A ball-shaped robot head is made of two formed ABS halves, front and back, that meet at an upright seam. Four of these parts, spread round the seam, hold the halves together and level with each other. The front half stays on. The back half must come off from outside with a screwdriver, for service.

From the ball's centre, the shells are 126 mm in outside radius and 2.5 mm thick. Formed shells vary by some tenths of a millimetre. The inside is free down to a radius of 100 mm. Either half may be drilled or glued.

Assume that one part alone takes a visitor's 20 N pull on the back half. At four a head we need 480 a year.

A tongue across the seam does both jobs: glued under the front half, it keeps the back half level and takes its screw. Both its faces are curved like the ball, which costs nothing extra in printed nylon, and 480 a year needs no mould.

The tongue is 20 mm wide and about 2.9 mm thick, or 3.4 mm behind the seam. It reaches 20 mm under the front half, for some 400 mm² of glue, and 28 mm under the back. It is screwed to the back half first and glued where it then lies, to take up the shells' variation. An outer face without a step misses this: it lies 0.15 mm clear of both halves, but the tightened screw closes that gap, under the front half too. No room is left for glue, and a front half that is some tenths thicker stands proud at the seam. So the outer face steps 0.5 mm inward from the seam forward, which leaves that much for glue once the screw is tight. The whole inner face lies 0.5 mm deeper for it, which keeps the 2.9 mm at the seam.

A 9 mm boss stands 9 degrees behind the seam, with a 2.7 mm hole for a 3.5 × 13 tapping screw, which bites over 10 mm. An outward pull is the worst, as it bends the tongue at the seam: 20 N × 19.7 mm/27 mm³ = 15 MPa, about a third of the nylon's strength.

CAD program (FreeCAD, mm):

```python
"""Skull lug."""

import FreeCAD as App
import Part
from FreeCAD import Vector

BOND = 0.15
HEAD_R = 126
HEAD_WALL = 2.5
TAPPING_PILOT = 2.7
SKULL_SCREW = 9
SKULL_STEP = 0.5  # room for glue under the front half, as the screw closes BOND


def slab(x0, x1, y0, y1, z0, z1):
    return Part.makeBox(x1 - x0, y1 - y0, z1 - z0, Vector(x0, y0, z0))


def ball(r):
    """A sphere with its poles on the x axis and its seam at the bottom."""
    return Part.makeSphere(r).rotated(Vector(0, 0, 0), Vector(0, 1, 0), 90)


def holes(shape, places, d, reach):
    """Round holes along z at these places, `reach` to either side of them."""
    for place in places:
        drill = Part.makeCylinder(d / 2, 2 * reach, Vector(0, 0, -reach))
        shape = shape.cut(drill.transformed(place.toMatrix()))
    return shape


SKULL_HOLE = App.Placement(
    Vector(0, 0, 0), App.Rotation(Vector(1, 0, 0), -SKULL_SCREW)
) * App.Placement(Vector(0, 0, HEAD_R), App.Rotation())

lug = slab(-10, 10, -20, 0, 0, HEAD_R)
lug = lug.common(ball(HEAD_R - HEAD_WALL - BOND - SKULL_STEP))
lug = lug.fuse(slab(-10, 10, 0, 28, 0, HEAD_R)).removeSplitter()
lug = lug.cut(ball(HEAD_R - HEAD_WALL - 3 - SKULL_STEP))
boss = Part.makeCylinder(4.5, 16, Vector(0, 0, -16))
lug = lug.fuse(boss.transformed(SKULL_HOLE.toMatrix())).removeSplitter()
lug = lug.common(ball(HEAD_R - HEAD_WALL - BOND))
lug = holes(lug, [SKULL_HOLE], TAPPING_PILOT, 17).removeSplitter()

result = lug
Part.show(result)
```
